The fourth axis of our welding robot is driven through its hollow middle, with the wrist's cables passing inside. You are to design the rotating link between the belt pulley and the reducer's wave generator.

All positions run forward from the pulley's rear face. The pulley has a 25 mm bore, reaches to 19 mm and has an M4 set screw at 15. A 25 × 37 × 7 ball bearing sits from 20 to 27; its outer ring floats. The wave generator's sleeve, 28 mm outside with a flat, starts at 150 and ends at 166. A tube of 19 mm, which doesn't turn with the link, guards the cables inside. A fixed shroud surrounds the link: 30 mm bore up to 136, widening to 41 by 143.

Torque peaks at 1.6 N m, speed at 2,750 rpm, belt pull at 150 N. 300 a year.

Space rules here, not strength. A 21 mm bore leaves 1 mm of air round the guard tube, and a 28 mm body leaves 1 mm inside the shroud. The thinnest full section is 25 over 21 mm at the pulley; 1.6 N m twists it with about 1 MPa.

It is turned from C45: drilled through, bored at the front, then finished outside against the tailstock, so that journal and socket run true at 2,750 rpm.

The bearing journal is 25.01 mm for a light press, and the body forms its shoulder at 27. Behind the journal the tube is slightly under 25, so the bearing slides on freely and the pulley follows.

At the front the tube widens to 38 mm, where the shroud allows it. This makes room for a 28 mm socket, 14 mm deep, with a 5 mm wall that takes an M4 set screw onto the sleeve's flat. A flat 0.5 mm deep takes the pulley's screw, so its burr never jams the bore.

CAD program (FreeCAD, mm):

```python
"""Drive tube. From the J4 pulley to the reducer's input, with a k5 journal; z runs forward from its rear end."""

import FreeCAD as App
import Part
from FreeCAD import Vector

TIGHT = 0.02
FLAT = 0.5
WAVE20 = dict(sleeve=28, tail=16)
B6805 = (25, 37, 7)
BOX_REAR = -38
J4_X = 108
TUBE_END, TUBE_BORE, TUBE_SOCKET, TUBE_TOP, TUBE_SCREW = -58, 21, 38, 106, 99  # J4 drive tube
TUBE_FLAT, TUBE_FLAT_W = 15, 6  # where the pulley's screw bears


def spin(*profile):
    """Revolves (diameter, z) corners about z."""
    points = [Vector(d / 2, 0, z) for d, z in profile]
    half = Part.Face(Part.makePolygon(points + points[:1]))
    return half.revolve(Vector(0, 0, 0), Vector(0, 0, 1), 360)


d, long, journal = B6805[0], TUBE_TOP - TUBE_END, BOX_REAR - TUBE_END
shoulder, socket = BOX_REAR + B6805[2] - TUBE_END, J4_X - WAVE20["tail"] - TUBE_END
part = spin((TUBE_BORE + 0.6, 0), (d - 1, 0), (d - TIGHT, 0.5), (d - TIGHT, journal - 1), (d + TIGHT / 2, journal), (d + TIGHT / 2, shoulder), (d + 3, shoulder),
            (d + 3, socket - 10), (TUBE_SOCKET, socket - 5), (TUBE_SOCKET, long), (WAVE20["sleeve"] + 1, long), (WAVE20["sleeve"], long - 0.5),
            (WAVE20["sleeve"], socket), (TUBE_BORE, socket), (TUBE_BORE, 0.3))
flat = Part.makeBox(d, d, TUBE_FLAT_W, Vector(-d / 2, d / 2 - FLAT, TUBE_FLAT - TUBE_FLAT_W / 2))
screw = Part.makeCylinder(4 / 2, TUBE_SOCKET / 2, Vector(0, 0, TUBE_SCREW - TUBE_END), Vector(1, 0, 0))

result = part.cut(flat).cut(screw)
Part.show(result)
```
